A brace runs from high on a drone's leg down to its spray boom and keeps the boom from sagging and bouncing. Its inner end turns on an M3 bolt in a fork 9.7 mm wide, with 8.5 mm of room behind the bolt; 603 mm from the bolt it passes through a pinch clamp with a 9.6 mm bore, in which it is slid to level the boom and then gripped. The boom pulls with 12 N at rest and 36 N at 3 g, and can push back when it rebounds; spray wets it, and 120 go out in a year.

A wire would take the pull but go slack on the rebound, so the brace is a tube. The fork and the clamp both suit 9.5 mm, and 6061 with a 0.9 mm wall is enough: over 603 mm it buckles at about 430 N, against 36 N of load.

The tube is sawn to 705 mm and runs about 96 mm past the clamp's middle, so levelling the boom never brings its end into the bore. The surface there stays plain, and any position can be gripped.

One 3.1 mm cross hole, 6 mm from the inner end, fits the M3 bolt with little play and leaves the end clear of the fork's floor. At 36 N the hole's two walls see 36 / (2 x 0.9 x 3.1) = 6.5 MPa. It is anodised against the spray.

The model, in build123d:

```python
"""Strut."""

from build123d import *

INCH = 25.4
DOWN = (Align.CENTER, Align.CENTER, Align.MAX)
BOOM_D = 3 / 8 * INCH
STRUT_WALL = 0.9
KEY_HOLE = 3.1
STRUT_L, STRUT_EYE, STRUT_HOLE = 705, 6, 3.1
d = BOOM_D
wall = STRUT_WALL
length = STRUT_L
holes = [STRUT_EYE]
hole_d = STRUT_HOLE
keys = ()

with BuildPart() as piece:
    with BuildSketch(Plane.YZ):
        Circle(d / 2)
        Circle(d / 2 - wall, mode=Mode.SUBTRACT)
    extrude(amount=length)
    for x in holes:
        with Locations(Plane.XZ * Pos(x, 0)):
            Cylinder(hole_d / 2, 2 * d, mode=Mode.SUBTRACT)
    for x in keys:
        with Locations(Plane.XZ * Pos(x, 0)):
            Cylinder(KEY_HOLE / 2, d, align=DOWN, mode=Mode.SUBTRACT)

result = piece.part
```
